This is the left half of the cover round a robot's neck, an elbow from the pole to a nodding screen, 100 a year. From the pole's axis (y rearward) and the top of the ring it stands on, the ring's 50 mm hub enters 12 mm, and the tilt axis lies at y -117, z 156, where a 24 mm hub turns out through the side to a fork leg at x 32.5, under a cover that turns with it and has its rim at x 32. The right half meets it at x 0 with M3 inserts in 1.5 mm high bosses: 6.7 mm across at (45, 88) and (20, 153), 9 mm at (33, 28) and (-56, 153). The inner frame, 36 mm wide, has 9.5 mm holes at the two upper places. Two leads leave sideways at (0, 132) by a grommet for a 16 mm hole, 6.5 mm thick, and a 28 mm stop-button seat comes out rearward at z 122. Someone may lean on it with 60 N.

The shape curves every way, and at 100 a year a mould isn't worth making, so I print it in PA12 powder with the seam down. The wall is about 2 mm; nylon that thin gives under a leaning hand and springs back.

Four 9 mm bosses carry the M3 screws, with their heads sunk into the shell. Two have 7.3 mm recesses that fit over the right half's small bosses and line up the seam. The other two only bear, so the four don't fight each other. The upper bosses pass through the frame's 9.5 mm holes, which carries a push from the front, the back or above into the frame. A push from the side only slides plain bosses endwise: the ring's hub and the stop button's seat alone would then hold the shell, with 0.3 mm of play each, and that would grow to about 1.5 mm at the nose, which would rub on the turning cover 1 mm away. So the upper bosses have 13 mm collars that end 0.3 mm from the frame's side, at x 18.3. These stop a push from the left; for one from the right, I've asked the right half's designer for the same collars, ending at x -18.3. With both pairs the play at the nose is about 0.6 mm.

The nose ends at x 31, 1 mm short of the turning cover's rim and 1.5 mm short of the fork's leg, and has a 25.5 mm opening for the turning hub. The mouth below is 50.6 mm, and a half-round cut-out clears the stop button's seat. Where the leads leave, the wall is thickened to about 6.3 mm for the grommet to grip.

CAD program (build123d, mm):

```python
"""Neck shell left. z is the height above the ground: the top of the ring it stands on lies at NECK_Z, 1124."""

import math
from functools import cache
from build123d import *

TILT_Y = -117
TILT_Z = 1280
DOME_TOP = 200
LONG_L = 300
SHORT_L = 200
BALL_H = 100
RING_T = 6
MOUTH_D = 50.6
RING_1_Z = DOME_TOP + LONG_L
SHORT_Z = RING_1_Z + RING_T
BALL_Z = SHORT_Z + SHORT_L + RING_T + BALL_H / 2
UPPER_COVER_Z = BALL_Z + BALL_H / 2 + RING_T
NECK_Z = UPPER_COVER_Z + LONG_L + RING_T
NECK_WALL, NOSE_R, NOSE_X = 2, 28, 31
NECK_ROWS = [((31, NECK_Z), (-31, NECK_Z), 31, 2), ((44, 1137), (-30, 1137), 35, 2.3), ((54, 1163), (-29, 1160), 38, 2.6),
             ((57, 1205), (-28, 1190), 38, 2.9), ((58, 1250), (-28, 1213), 38, 3), ((47, 1287), (-32, 1228), 37, 3),
             ((10, 1299), (-41, 1237), 35, 3.1), ((-45, 1303), (-60, 1244), 32, 3.4), ((-85, 1305), (-88, 1251), 29.5, 3.8),
             ((TILT_Y, TILT_Z + 25.5), (TILT_Y, TILT_Z - 25.5), 28.5, 4)]
NECK_SCREWS = [(33, 1152), (45, 1212), (20, 1277), (-56, 1277)]
NECK_OUTLET = (0, 1256)
OUTLET_X = 39
OUTLET_D = 16
STOP_Y = 59
STOP_Z = 1246
STOP_SEAT_D = 28
STOP_PIN_R = 20
STOP_BOSS_D = 12
TILT_HUB_D = 24
BUSH_GRIP = 6.5
BOSS_COLLAR_D, BOSS_COLLAR_X = 13, 18.3  # the inner frame's side lies at x 18
CLEAR = {2: 2.4, 2.2: 2.6, 2.5: 2.9, 3: 3.4, 4: 4.5, 5: 5.5, 6: 6.6, 8: 9}
INSERT_L = {2.5: 4, 3: 5, 4: 6}
X, Y, Z = Vector(1, 0, 0), Vector(0, 1, 0), Vector(0, 0, 1)
UPRIGHT = (Align.CENTER, Align.CENTER, Align.MIN)
CUT = Mode.SUBTRACT


def peg(places, way, d, length, mode=Mode.ADD):
    """Cylinders that start at the places and run along way."""
    with Locations(*[Plane(place, z_dir=way).location for place in places]):
        Cylinder(d / 2, length, align=UPRIGHT, mode=mode)


def hole(places, way, d, depth):
    peg(places, way, d, depth, CUT)


def insert_holes(places, way, d):
    hole(places, way, d + 1, INSERT_L[d] + 2)


def slab(x0, x1, y0, y1, z0, z1, mode=Mode.ADD):
    with Locations(((x0 + x1) / 2, (y0 + y1) / 2, (z0 + z1) / 2)):
        Box(abs(x1 - x0), abs(y1 - y0), abs(z1 - z0), mode=mode)


def outline(corners, plane=Plane.XY):
    """A polygon; a corner with a third number is rounded to that radius."""
    with BuildSketch(plane) as sketch:
        Polygon(*[corner[:2] for corner in corners], align=None)
        for corner in corners:
            if len(corner) > 2:
                fillet(sketch.vertices().sort_by_distance((*corner[:2], 0))[0], corner[2])
    return sketch.sketch


def oblong(u0, v0, u1, v1, r):
    return [(u0, v0, r), (u1, v0, r), (u1, v1, r), (u0, v1, r)]


def along_x(corners, x0, x1, mode=Mode.ADD):
    extrude(outline(corners, Plane.YZ.offset(x0)), x1 - x0, dir=X, mode=mode)


def polar(r, angle):
    return r * math.cos(math.radians(angle)), r * math.sin(math.radians(angle))


def at_x(points, x):
    return [(x, y, z) for y, z in points]


def oval(centre, across, along, fullness, arcs=1, count=40, inset=0):
    """A closed curve between an ellipse (fullness 2) and a rectangle, on two half axes."""
    def on_curve(k):
        u, v = polar(1, 360 * k / count)
        return centre + (across * u + along * v) * (abs(u) ** fullness + abs(v) ** fullness) ** (-1 / fullness)

    def point(k):
        return on_curve(k) + across.cross(along).cross(on_curve(k + 0.01) - on_curve(k - 0.01)).normalized() * inset

    if arcs == 1:
        return Wire([Edge.make_spline([point(k) for k in range(count)], periodic=True, parameters=list(range(count + 1)))])
    n, way = count // arcs, lambda k: (point(k + 0.01) - point(k - 0.01)) * 50
    return Wire([Edge.make_spline([point(k + i) for i in range(n + 1)], [way(k), way(k + n)], parameters=list(range(n + 1)), scale=False)
                 for k in range(n // 2, count, n)])


def between(rows, steps):
    """More rows, on smooth curves through the given ones."""
    ends = [[2 * a - b for a, b in zip(rows[0], rows[1])], *rows, [2 * a - b for a, b in zip(rows[-1], rows[-2])]]
    blend = lambda a, b, c, d, t: b + t * (c - a + t * (2 * a - 5 * b + 4 * c - d + t * (3 * (b - c) + d - a))) / 2
    return [[blend(*values, k / steps) for values in zip(*ends[i:i + 4])] for i in range(len(rows) - 1) for k in range(steps)] + [rows[-1]]


@cache
def neck_body(wall=0):
    """The neck's skin, or the room that lies one wall inside it."""
    sections = []
    for y0, z0, y1, z1, half, fullness in between([(*back, *throat, *rest) for back, throat, *rest in NECK_ROWS], 2):
        back, throat = Vector(0, y0, z0), Vector(0, y1, z1)
        depth = (back - throat) / 2
        sections.append(oval((back + throat) / 2, X * (half - wall), depth - depth.normalized() * wall * 1.1, fullness, 3, 36))
    with BuildPart() as body:
        with Locations((0, TILT_Y, TILT_Z)):
            Cylinder(NOSE_R - wall, 2 * (NOSE_X - wall), rotation=(0, 90, 0))
        fillet(body.edges().filter_by(GeomType.CIRCLE), 2.4 - wall)
        add(Solid.make_loft(sections))
    return body.part


s = 1

pilots, plain = at_x(NECK_SCREWS[1:3], 0), at_x(NECK_SCREWS[::3], 0)  # two bosses locate the shells, two only bear
with BuildPart() as room:
    add(neck_body(NECK_WALL))
    slab(-50, 50, -50, 70, NECK_Z - 1, NECK_Z + NECK_WALL, CUT)
    hole(at_x(NECK_SCREWS, 0.5 * -s), X * s, 9, 50)
    hole(at_x(NECK_SCREWS[2:], BOSS_COLLAR_X * s), X * s, BOSS_COLLAR_D, 50)  # the upper bosses' collars carry a sideways push into the frame
    if s > 0:
        hole(at_x([NECK_OUTLET], OUTLET_X - BUSH_GRIP + 0.2), X, OUTLET_D + 5, 20)
with BuildPart() as shell:
    add(neck_body())
    add(room.part, mode=CUT)
    slab(0, -60 * s, -160, 80, NECK_Z - 5, 1320, CUT)
    hole([(0, 0, NECK_Z - 1)], Z, MOUTH_D, 6)
    hole([(0, TILT_Y, TILT_Z)], X * s, TILT_HUB_D + 1.5, 40)
    hole([(0, STOP_Y + 5, STOP_Z)], -Y, STOP_SEAT_D + 0.6, 15)
    if s > 0:
        hole(at_x(NECK_SCREWS, 0), X, CLEAR[3] + 0.6, 50)
        hole(pilots, X, 7.3, 1.7)
        hole(plain, X, 10, 1.5)
        hole(at_x(NECK_SCREWS, 5), X, 6.6, 50)
        peg(at_x([NECK_OUTLET], OUTLET_X), -X, OUTLET_D + 4, 6)
        hole(at_x([NECK_OUTLET], 20), X, OUTLET_D, 30)
    else:
        peg(pilots, X, 6.7, 1.5)
        peg(plain, X, 9, 1.5)
        insert_holes(at_x(NECK_SCREWS, 1.5), -X, 3)
        r = STOP_BOSS_D / 2 + 0.4
        along_x(oblong(TILT_Y, TILT_Z - r, TILT_Y + STOP_PIN_R + r, TILT_Z + r, r - 0.1), -40, -20, CUT)  # on the right half, a boss of the inner frame passes here

result = shell.part
```
